Foam seals close the cable openings of an electrics box. This part presses a seal's outer band evenly against the wall.

- Foam: 6 mm thick, to be squeezed to 4 mm. The band runs from 12 to 30 mm from the middle of the opening.
- Two M4 threaded standoffs, 100 mm apart, lie 20 mm from that middle. They rise 4 mm from the wall and end the squeeze.
- Cables cross the opening within 12 mm of its middle and mustn't be touched.
- At the wide opening two of these parts lie end to end, with their middles 162 mm apart. Between them they should cover nearly the band's whole length.
- Inside a box, away from drips, in humid air up to about 45 °C.
- The box is opened for service with a hex key.
- 600 a year.

Even pressure over a long, soft strip asks for stiffness between two screws. A flat bar of 5052 aluminium does it, cut by laser from 4 mm sheet. Stiffness grows with the cube of thickness, so 4 mm bows an eighth as much as 2 mm would. Inside the box the alloy needs no coating.

The bar is 160 mm long. Two of them end to end then leave a gap of 2 mm, small enough for the foam to bridge. It overhangs each screw by 30 mm, less than a third of the span between them, so its ends don't lift much.

At 16 mm wide and centred on the standoffs, it covers the band from 12 to 28 mm and stops level with the opening's edge, clear of the cables. Two 4.5 mm holes take M4 screws. Corners are rounded to 3 mm, so they don't cut foam or fingers.

The part in CadQuery (millimetres):

```python
"""Seal clamp. The origin lies midway between its screws, 20 mm from the opening's middle; the face at z = 0 presses the foam."""

import cadquery as cq

CLEAR = {3: 3.4, 4: 4.5, 5: 5.5, 6: 6.6, 8: 9, 10: 11}  # ISO 273 clearance holes
CLAMP_L, CLAMP_W, CLAMP_T, CLAMP_SCREWS = 160, 16, 4, 100  # they stop on standoffs, with the foam squeezed by a third


def make_seal_clamp():
    return (
        cq.Workplane("XY")
        .box(CLAMP_L, CLAMP_W, CLAMP_T, centered=(True, True, False))
        .edges("|Z")
        .fillet(3)
        .faces(">Z")
        .workplane(origin=(0, 0, CLAMP_T))
        .rarray(CLAMP_SCREWS, 1, 2, 1)
        .hole(CLEAR[4])
    )


result = make_seal_clamp()
```
